A palm on this button must stop a robotic mower, wherever it lands. The button rocks about a cross axis, from whose middle everything is measured. The cover below has upward-open slots for 5 mm journals 49.3 mm to each side, washers screwed on over the journals 53 to 61 mm out, which hold them down against the springs, and a floor 14 mm down. Two 8 mm springs stand on the floor 52 mm ahead and 46 mm to each side; they press 3.6 N each at rest and 6.9 N after 4 mm. Two switches need 6 x 3 mm magnets 50 mm behind and 46 mm to each side, resting 18 mm below the axis and rising about 4 mm; troughs there have floors 19.2 mm down. Four ribs on the cover stop the turn at 4.5 degrees. The opening runs from 73 to 29 mm ahead and is up to 128 mm wide, but only 79 mm over its last 10 mm. Slaps reach 150 N in the middle and 100 N at 55 mm out. It is used outdoors; 30,000 a year.

Pressed off centre, a button sliding in a straight guide can tilt and jam. This one turns on two arms 92 mm apart, so a press on either side gives the same motion.

It is a single ASA injection moulding, coloured through, with 2 mm walls. A raised key in the middle and two low wings fill the opening. The arms are 2.4 mm thick but 13 mm deep, stiff in the direction they are loaded, and carry the 5 mm stubs. Cups at their tails hold the magnets; 1.2 mm of plastic underneath keeps a loose magnet from dropping onto its switch and reading as safe.

The cups' floors rest in the troughs and set the upper position. When slapped, the button's lower edge lands on the four ribs, which relieves the arms. Ribs under the key stiffen its top.

The part in build123d (millimetres):

```python
"""Stop button, drawn in its place in the mower: the middle of its cross axis is at (96, 0, 226), x runs toward the tail and z up."""

import math
from functools import cache
from build123d import *

DRAFT = 1.0
FINE_DRAFT = 0.6  # ribs, bosses and cores
ROOT_R = 0.8
CROWN_R = 500  # radius across the spine
SPINE = [(-215, 132), (-179, 153.5), (-142, 173.5), (-107, 190), (-72, 204), (-35, 217), (18, 231), (76, 242), (140, 249), (207, 253), (287, 253), (345, 247), (400, 233)]
STATIONS = [-215, -202, -190, -179, -168, -156, -143, -129, -114, -97, -78, -57, -35, -10, 18, 47, 78, 112, 150, 192, 236, 280, 322, 362, 400]
LIFT = 5  # the surface round the opening stands this far over the mower's shell
STOP_WINGS = [(24, 0, 400), (26, 51, 9), (55.5, 63, 3)]
STOP_KEY = [(29, 38, 4), (65, 38, 3)]
STOP_RIB_Y = 14  # under the key
STOP_RISE = (1.5, 9.5)  # wings and key over the surface round the opening
STOP_X, STOP_PIVOT_X, STOP_TAIL_X = 44, 96, 146  # its springs, its pivot, its magnets
STOP_ARM_Y, STOP_ARM = 46, (2.4, 7, 6)  # thickness, depth under the pivot and over it
STOP_FOOT_Z = 226
STOP_STUB = (5, 60)  # diameter, y of its end
STOP_SPRING = (8, 0.8, 25.5, 30)  # outside, wire, fitted and free length
STOP_MAGNET_Z = 208.0  # near enough to close the least sensitive Hall switch, which lets go after about half the stroke
CONSOLE_Z = 212
TROUGH = (8.5, 39, 206.8)  # lets a stop magnet down to its switch, and drains sideways: half width, from y, floor
UP = (0, 0, 1)
SIDES = (-1, 1)


def tan(degrees):
    return math.tan(math.radians(degrees))


def along(rows, x):
    """The values of a table at x, on a smooth curve through its rows."""
    k = min(max(sum(row[0] <= x for row in rows) - 1, 0), len(rows) - 2)

    def slope(i, j):
        steps = [(b[0] - a[0], (b[j] - a[j]) / (b[0] - a[0])) for a, b in zip(rows[max(i - 1, 0):i + 1], rows[max(i - 1, 0) + 1:i + 2])]
        return sum(rate / h for h, rate in steps) / sum(1 / h for h, _ in steps)

    h = rows[k + 1][0] - rows[k][0]
    t = (x - rows[k][0]) / h
    return [(1 + 2 * t) * (1 - t) ** 2 * rows[k][j] + t * (1 - t) ** 2 * h * slope(k, j) + t * t * (3 - 2 * t) * rows[k + 1][j] + t * t * (t - 1) * h * slope(k + 1, j) for j in range(1, len(rows[0]))]


def mirrored(half):
    """A whole outline from its half at +y."""
    return [*half, *((p[0], -p[1], *p[2:]) for p in reversed(half) if p[1])]


def outline(corners, inset=0.0, plane=Plane.XY):
    """A closed wire through corners (x, y, radius), drawn in by inset."""
    points = [Vector(c[0], c[1]) for c in corners]
    turn = math.copysign(1, sum(a.cross(b).Z for a, b in zip(points, points[1:] + points[:1])))
    bends = []
    for k, p in enumerate(points):
        a, b = (p - points[k - 1]).normalized(), (points[(k + 1) % len(points)] - p).normalized()
        inward = Vector(-a.Y - b.Y, a.X + b.X) * turn
        p = p + inward * (inset / (1 + a.dot(b)))
        radius = corners[k][2] if len(corners[k]) > 2 else 0
        if radius:
            radius = max(radius - inset * turn * math.copysign(1, a.cross(b).Z), 0.4)
            half = math.acos(a.dot(b)) / 2
            reach = radius * math.tan(half)
            bends.append([p - a * reach, p + (b - a).normalized() * (radius / math.cos(half) - radius), p + b * reach])
        else:
            bends.append([p])
    edges = []
    for bend, following in zip(bends, bends[1:] + bends[:1]):
        if len(bend) == 3:
            edges.append(Edge.make_three_point_arc(*map(plane.from_local_coords, bend)))
        edges.append(Edge.make_line(plane.from_local_coords(bend[-1]), plane.from_local_coords(following[0])))
    return Wire(edges)


def stack(corners, *levels, plane=Plane.XY):
    """A solid ruled through levels (height, inset) of one outline."""
    return Solid.make_loft([outline(corners, inset, plane.offset(z)) for z, inset in levels], ruled=True)


def slab(corners, root, tip, inset=0.0, draft=DRAFT, plane=Plane.XY):
    """An outline raised from the height root to the height tip, narrowing by its draft."""
    if not draft:
        return Solid.extrude(Face(outline(corners, inset, plane.offset(root))), plane.z_dir * (tip - root))
    return stack(corners, (root, inset), (tip, inset + abs(tip - root) * tan(draft)), plane=plane)


def oblong(x0, x1, y0, y1, radius=0.0):
    return [(x0, y0, radius), (x1, y0, radius), (x1, y1, radius), (x0, y1, radius)]


def cone(at, way, d0, d1, length):
    return Solid.make_cone(d0 / 2, d1 / 2, length, Plane(at, z_dir=way))


def boss(tip, way, d, length, draft=FINE_DRAFT):
    """A drafted boss, d across at its tip, whose root lies along way."""
    return cone(tip, way, d, d + 2 * length * tan(draft), length)


def turned(profile, at=(0, 0, 0), way=UP):
    """A profile of (radius, height) revolved about an axis."""
    ring = Solid.revolve(Face(Wire.make_polygon([(r, 0, z) for r, z in profile])), 360, Axis.Z)
    return ring.moved(Plane(at, z_dir=way).location)


def bore(mouth, way, d, depth, lead=0.5, draft=0.0):
    """A hole with a lead-in chamfer at its mouth."""
    return turned([(0, 0), (d / 2 + lead, 0), (d / 2, lead), (d / 2 - depth * tan(draft), depth), (0, depth)], mouth, way)


def rib(a, b, root, tip, thick=1.6):
    """A drafted rib from the point a to the point b, thick at its tip."""
    run = Vector(*b) - Vector(*a)
    plane = Plane((*a, 0), x_dir=run, z_dir=UP)
    return slab(oblong(0, run.length, -thick / 2, thick / 2), tip, root, draft=-FINE_DRAFT, plane=plane)


def rooted(builder, features, radius=ROOT_R):
    """Adds ribs or bosses to the piece in hand, and rounds their roots."""
    add(features)
    fillet(builder.edges(Select.NEW), radius)


def rim_of(shape, way):
    """The edges round the largest face that looks along way."""
    return max((face for face in shape.faces() if face.normal_at().dot(Vector(way)) > 0.8), key=lambda face: face.area).outer_wire().edges()


def eased(corners, least):
    """An outline whose corners have the radius least, or more."""
    return [(x, y, max(radius, least)) for x, y, radius in corners]


def spine(x, y=0.0):
    """Height of the shell's spine."""
    return along(SPINE, x)[0] - y * y / (2 * CROWN_R)


@cache
def crown(lift):
    """All that lies under the spine's surface, raised by lift."""
    rings = []
    for x in STATIONS[5:]:
        rise = lift * math.hypot(1, (spine(x + 1) - spine(x - 1)) / 2)
        left, right = (x, -120, spine(x, 120) + rise), (x, 120, spine(x, 120) + rise)
        rings.append(Wire([Edge.make_bezier(left, (x, 0, 2 * spine(x) - spine(x, 120) + rise), right), *Wire.make_polygon([right, (x, 120, 120), (x, -120, 120), left], close=False).edges()]))
    return Solid.make_loft(rings)


def stop_wings(inset, corners=STOP_WINGS):
    return slab(mirrored(corners), STOP_FOOT_Z - inset, 260, inset) & crown(LIFT + STOP_RISE[0] - inset)


def stop_key(inset, corners=STOP_KEY):
    return stack(mirrored(corners), (STOP_FOOT_Z - inset, inset), (239, inset + 0.3), (258, inset + 5.5)) & crown(LIFT + STOP_RISE[1] - inset)


@cache
def stop_body(inset):
    return (stop_wings(inset) + stop_key(inset)).solid()


def stop_room(wall):
    """The room in the button: cells between its ribs, whose corners are rounded with half the wall"""
    low, back = STOP_FOOT_Z - wall - 1, STOP_WINGS[2][0] - 1
    ribs = [rib((0, side * STOP_RIB_Y), (80, side * STOP_RIB_Y), 262, low, 1.2) for side in SIDES]
    key = stop_key(wall, [corner[:2] for corner in STOP_KEY]).cut(*ribs, rib((back, -50), (back, 50), 262, low, 1.2))
    wings = stop_wings(wall, eased(STOP_WINGS, 2 * wall)).cut(*ribs)
    square = lambda cell: [edge for edge in cell.edges() if abs((edge % 0.5).Z) > 0.8 and abs(edge.center().Y) < STOP_KEY[1][1]]
    return [cell.fillet(wall / 2, [*rim_of(cell, UP), *square(cell)]) for cell in (*wings.solids(), *key.solids())]


def stop_arm(y):
    """One arm with its stub and the cup for its magnet."""
    thick, under, over = STOP_ARM
    out = math.copysign(1, y)
    wide = oblong(STOP_X + 5.6, STOP_TAIL_X - 3, y - thick / 2, y + thick / 2)
    cup = [(0, TROUGH[2]), (4.2, TROUGH[2]), (4.7, TROUGH[2] + 0.5), (4.9, STOP_FOOT_Z), (4.8, STOP_FOOT_Z + over), (0, STOP_FOOT_Z + over)]
    return [
        stack(wide, (STOP_FOOT_Z - under, 0), (STOP_FOOT_Z, -0.1), (STOP_FOOT_Z + over, 0)),
        turned([(0, 0), (STOP_STUB[0] / 2, 0), (STOP_STUB[0] / 2, STOP_STUB[1] - abs(y) - 0.5), (STOP_STUB[0] / 2 - 0.5, STOP_STUB[1] - abs(y)), (0, STOP_STUB[1] - abs(y))], (STOP_PIVOT_X, y, STOP_FOOT_Z), (0, out, 0)),
        turned(cup, (STOP_TAIL_X, y, 0)),
    ]


@cache
def make_stop_button():
    arms, seat, mouth = [side * STOP_ARM_Y for side in SIDES], STOP_FOOT_Z + 0.5, STOP_FOOT_Z + STOP_ARM[2]
    with BuildPart() as button:
        add(stop_body(0))
        add(stop_room(2), mode=Mode.SUBTRACT)
        # spring seats, and the two arms, which run on inside it to the seats
        rooted(button, [boss((STOP_X, y, seat), UP, 13.2, 25) & stop_body(1) for y in arms])
        add([rib((STOP_X + 5.5, y), (STOP_WINGS[2][0], y), 250, STOP_FOOT_Z, STOP_ARM[0] + 0.2) & stop_body(1) for y in arms])
        add([piece for y in arms for piece in stop_arm(y)])
        add([bore((STOP_X, y, seat), UP, STOP_SPRING[0] + 1.4, CONSOLE_Z + STOP_SPRING[2] - seat, draft=2) for y in arms], mode=Mode.SUBTRACT)
        # the magnets' pockets are closed underneath, so that none can drop onto its switch
        pocket = [(0, STOP_MAGNET_Z), (3.05, STOP_MAGNET_Z), (3.05, STOP_MAGNET_Z + 3), (3.3, mouth - 0.4), (3.7, mouth), (0, mouth)]
        add([turned(pocket, (STOP_TAIL_X, y, 0)) for y in arms], mode=Mode.SUBTRACT)
    return button.part


result = make_stop_button()
```
